A size 130 motor of 17 g sits in the collar of a plastic gearbox, and this part keeps it from working out backwards, with no play. Distances run back from the motor's front face: on each of the collar's two flats, 17.4 mm apart, stands a hook 2.6 mm long, 4 mm wide and 1.3 mm high, its middle at 5.8 mm; the collar ends at 11 mm; the can, 15.1 mm over its flats, ends at 20 mm; the end cap, 14.7 mm over its flats, ends at 25 mm and its round boss, 9.2 mm across, at 26.8 mm; the turning 2 mm shaft ends at 27.8 mm. Two solder tabs leave 10.8 mm free between them. Another motor faces this one, so nothing may pass 30 mm. The yearly need is 80,000, fitted by hand.

Without play means under tension, so I want an elastic loop rather than a rigid clip. TPU stretches over the hooks by hand and pulls back.

The loop runs along both flats and round the end cap. From the eyes' bearing edge to the back it measures 21.9 mm inside, and its seat 22.3 mm, so it stays stretched by 0.4 mm, or 1.8 %. With two legs of 8.4 × 0.9 mm and a modulus of about 50 MPa that pulls with at most 14 N, against a motor that weighs 0.17 N.

At 8.4 mm wide it passes between the solder tabs with 1.2 mm a side. It is 0.9 mm thick, so the hooks stand 0.4 mm proud. The eyes are 3.2 × 4.4 mm, which leaves 2 mm of strap each side. A 4 mm hole in the back clears the shaft. Side cores form the eyes and the hole.

The model, in CadQuery:

```python
"""Motor strap. The motor's front face lies on x = -26.2, and its back points to -x."""

import cadquery as cq

BOX_BACK = 26.2
BOX_T = 18.8
COLLAR_L = 11
COLLAR_T = 17.4
HOOK_X, HOOK = -32, (2.6, 4, 1.3)
MOTOR_FLATS = 15.1
MOTOR_CAN = 20
MOTOR_CAP = 5
MOTOR_SHAFT = 2
MOTOR_TAIL = 1.8
STRAP_W, STRAP_T, STRAP_STRETCH = 8.4, 0.9, 0.4
STRAP_EYE_X, STRAP_EYE = HOOK_X - 0.3, (HOOK[0] + 0.6, HOOK[1] + 0.4)


def make_strap():
    """Shorter than its seat, so that it pulls the motor against the gearbox."""
    tail, front = STRAP_STRETCH - BOX_BACK - MOTOR_CAN - MOTOR_CAP - MOTOR_TAIL, HOOK_X + 4
    inner = [(front, COLLAR_T / 2), (-BOX_BACK - COLLAR_L - 1, COLLAR_T / 2), (tail + MOTOR_TAIL - STRAP_STRETCH, MOTOR_FLATS / 2 + 0.1), (tail, 5.2)]
    outer = [(x - back * STRAP_T, z + up * STRAP_T) for (x, z), (back, up) in zip(inner, [(0, 1), (0, 1), (0.5, 1), (1, 0.35)])]
    strap = (
        cq.Workplane("XZ")
        .polyline(outer + [(x, -z) for x, z in outer[::-1] + inner] + inner[::-1])
        .close()
        .extrude(STRAP_W / 2, both=True)
        .edges("|Y")
        .filter(lambda e: e.Center().x < tail + MOTOR_TAIL + 1)
        .fillet(1.5)
    )
    strap = strap.edges("|Z").edges(">X").fillet(2)
    eye = cq.Workplane("XY", origin=(STRAP_EYE_X, 0, 0)).box(*STRAP_EYE, 2 * BOX_T)
    shaft = cq.Workplane("YZ", origin=(tail, 0, 0)).circle(MOTOR_SHAFT).extrude(2, both=True)
    return strap.cut(eye).cut(shaft)


result = make_strap()
```
